Two suspension rockers, one on each side of a mobile robot, swing about a common axis by 3.3° each way. Design the shaft they swing on; one per robot, 100 a year. Distances are from the robot's centre plane.

Two blocks on the chassis, bored in line to 25.00 mm, hold the shaft from 172.8 to 186.3 mm on each side, each with an M6 set screw. Each rocker has two flanged bronze bushes of 25.04 mm bore that together reach from 186.5 to 223.5 mm. The rockers must be kept on with about 0.4 mm of end play in all, and must come off outward for service.

On a twisted floor one side carries 900 N at its drive wheel, 260 mm out, and 230 N at its castor, 215 mm out. Sills can double both. The shaft runs in floor dust and gets no regular greasing.

The worst place is the outer face of a block, where the wheels' loads hang over: 900 N x 73.7 mm + 230 N x 28.7 mm = 73 N m. A 25 mm shaft sees 48 MPa there, or 96 with the sill's doubling, which plain C45 carries without hardening.

One shaft right through keeps both rockers on the same axis. It is bright bar, faced and tapped on the lathe and then ground to 24.96 mm. That gives 0.04 mm in the blocks, so that it slides in, and 0.08 mm in the bushes, where it needs a smooth running surface. It is oiled against rust.

Its length of 447.4 mm ends 0.2 mm beyond the outer bushes. A washer screwed against each end therefore stops on the shaft and leaves the rocker free. Each end has an M8 thread 18 mm deep for that screw. Chamfers of 1 mm save the bushes at assembly.

CAD program (build123d, mm):

```python
"""Cross shaft."""

from types import SimpleNamespace as Sizes
from build123d import *

ROCKER_X = 205
ROCKER_T = 30
SHAFT_D = 25
SHAFT_PLAY = 0.04
BUSH_FLANGE = 3.5
PITCH = {2.5: 0.45, 3: 0.5, 4: 0.7, 5: 0.8, 6: 1, 8: 1.25, 10: 1.5, 16: 1.5, 25: 1.5}
DOWN = (Align.CENTER, Align.CENTER, Align.MAX)
Z = Vector(0, 0, 1)


def outline(points, plane=Plane.XZ):
    """A closed sketch through the points; a third number rounds that corner, or chamfers it if it is negative."""
    turn = sum(a[0] * b[1] - b[0] * a[1] for a, b in zip(points, [*points[1:], points[0]]))
    with BuildSketch(plane) as sketch:
        Polygon(*[p[:2] for p in points[:: 1 if turn > 0 else -1]], align=None)
        for u, v, size in (p for p in points if len(p) > 2 and p[2]):
            corner = sketch.vertices().sort_by_distance((u, v, 0))[0]
            fillet(corner, size) if size > 0 else chamfer(corner, -size)
    return sketch.sketch


def ring(inner, outer, low, high, edge=0):
    """The section of a plain ring, for a revolve."""
    return outline([(inner, low, -edge if inner else 0), (outer, low, -edge), (outer, high, -edge), (inner, high, -edge if inner else 0)])


def spots(points, out=Z):
    """Mouths of holes; each plane's z points out of the hole."""
    return [Plane(tuple(p), z_dir=out) for p in points]


def tapped(mouths, m, thread, through=False, bore=None, pitch=None):
    pitch = pitch or PITCH[m]
    depth = thread if through else thread + 2 * pitch
    return Sizes(mouths=mouths, d=round(m - pitch, 2), depth=depth, through=through, ream=False, sink=0, bore=bore, tap=m, thread=thread, pitch=pitch)


def drill(*sets):
    """Cuts sets of holes in the part that is being built."""
    for h in sets:
        with Locations(*[mouth.offset(0.5) for mouth in h.mouths]):
            Cylinder((h.tap if h.tap and h.through else h.d) / 2, h.depth + 0.5, align=DOWN, mode=Mode.SUBTRACT)
            if h.tap and not h.through:
                Cylinder(h.tap / 2, h.thread + 0.5, align=DOWN, mode=Mode.SUBTRACT)
            if h.bore:
                Cylinder(h.bore[0] / 2, h.bore[1] + 0.5, align=DOWN, mode=Mode.SUBTRACT)
            if h.sink:
                Cone(1, h.sink / 2 + 0.5, h.sink / 2 - 0.5, align=DOWN, mode=Mode.SUBTRACT)


SHAFT_END = ROCKER_X + ROCKER_T / 2 + BUSH_FLANGE + 0.2
SHAFT_HOLES = [tapped(spots([(0, 0, s * SHAFT_END)], s * Z), 8, 18) for s in (1, -1)]

with BuildPart() as shaft:
    revolve(ring(0, (SHAFT_D - SHAFT_PLAY) / 2, -SHAFT_END, SHAFT_END, 1))
    drill(*SHAFT_HOLES)

result = shaft.part
```
